A battery pack rattles in its bay unless something takes up the gap above it. That something is your part.

The pack is 98 x 72 x 40 mm and weighs 0.64 kg. It is pushed up into the bay from below, and a steel strap then holds it 2 mm short of the flat roof. Measure from the centre of the pack's top face, with x along its length. At x = 39 the pack's plug enters a socket whose round flange, 19 mm across, hangs from the roof; keep clear of it. The strap is 16 mm wide and crosses under the pack with its middle at x = 11.

The mower jolts over roots at up to 5 g. The bay is dry, and the pack gets warm when charging. The part should stay with the pack when that is changed. One per mower, 20,000 a year.

A 2 mm gap with moulding tolerances calls for something soft that is thicker than the gap. Foam 3 mm thick is squeezed by a third, so it still presses if the gap grows by half a millimetre.

A soft grade gives about 10 kPa at that squeeze. A pad of 66 x 56 mm, less a notch of 20 x 28 mm, has 3136 mm² and then presses with 31 N. That is five times the pack's weight of 6.3 N, which matches the 5 g jolt, and it doesn't overload the strap.

The notch lets the pad reach past the socket on both sides, 4.5 mm clear of its flange. The pad runs from x = -21 to 45, and its centre is at x = 7.9, over the strap, which reaches from x = 3 to 19.

A plain square of 56 mm that stops short of the socket tips the pack: with its centre at x = -8 it presses 11 mm outside the strap's near edge, and 31 N x 11 mm = 0.34 N m pushes the end without the plug down and strains the plug. The notched pad presses 4.9 mm inside that edge, and holds the pack level with 31 N x 4.9 mm = 0.15 N m. That also outdoes a 5 g jolt on the pack's own centre, which lies 3 mm outside the strap: 31 N x 3 mm = 0.09 N m.

It is cut from self-adhesive sheet with a steel-rule die and stuck to the pack. The corners have a 3 mm radius, so they don't peel as the pack slides in.

The part in CadQuery (millimetres):

```python
"""Battery pad. The origin is on its glued face, at x = -8 on the pack's top."""

import cadquery as cq

# Half the outline, from the notch round the socket: x, y. Each x is 8 more than on the pack.
BATTERY_PAD = [(33, 14), (53, 14), (53, 28), (-13, 28)]
CORNER_RADIUS = 3
THICKNESS = 3


def both(half):
    """A closed outline from its half on the +y side."""
    return [*half, *[(x, -y) for x, y in reversed(half)]]


result = (
    cq.Workplane("XY")
    .polyline(both(BATTERY_PAD))
    .close()
    .extrude(THICKNESS)
    .edges("|Z")
    .fillet(CORNER_RADIUS)
)
```
